- The closing piece of a 2 in shut-off valve: a quarter turn opens or shuts the pipe.
- Datum: the ball's centre.
- Two PTFE seat rings, one on each side along the pipe, with 47 mm bores and hollow faces of 37 mm radius. Their front edges are 24.5 mm from the centre.
- A stem, square to the pipe, turns it with a flat tang 8.9 mm thick and 19 mm wide. The tang's end is 31.4 mm from the centre.
- When shut, the ball must be free to move a little along the pipe, so that pressure seats it.
- Turning torque: up to 11 N·m.
- Drinking water up to 80 C, 15 bar at test. It must turn freely after months of standing.
- Yearly need: 2,400.

The seats fix a 74 mm sphere. It is turned from hollow CW724R brass bar, which leaves less to bore out, then polished and plated with 5 µm of chrome for a hard, smooth face on the PTFE. CW724R is a lead-free silicon brass, with at most 0.1% lead; the more usual CW617N contains about 2%, too much for drinking water. It wears the tools faster than a leaded brass, and its silicon calls for a fluoride pickle before plating.

The port is 47 mm, the same as the seats, so the open valve has no step.

Left as a full sphere, the port's edges would be sharp and would scrape the seats. Flats 55.5 mm apart leave a ring about 1 mm wide there instead.

The slot is 9 mm wide and runs across the port. With the valve shut it lies along the pipe, so the ball can slide on the tang toward its seat. Its floor is 31 mm from the centre, which leaves 7.5 mm of metal over the port.

The part in FreeCAD (millimetres):

```python
"""Large ball, in lead-free brass CW724R."""

import FreeCAD as App
import Part
from FreeCAD import Vector

PORT = 47
BALL = 74
BALL_LENGTH = 55.5
TANG = 9
SLOT_FLOOR = 31

# the slot lies across the port, so that the shut ball can float
slot = Part.makeBox(
    BALL, BALL, TANG, Vector(-BALL / 2, -SLOT_FLOOR - BALL, -TANG / 2)
)

flats = Part.makeBox(
    BALL + 1,
    BALL + 1,
    BALL_LENGTH,
    Vector(-(BALL + 1) / 2, -(BALL + 1) / 2, -BALL_LENGTH / 2),
)
port = Part.makeCylinder(PORT / 2, 2 * BALL_LENGTH, Vector(0, 0, -BALL_LENGTH))

ball = Part.makeSphere(BALL / 2).common(flats).cut(port).cut(slot)

result = ball
Part.show(result)
```
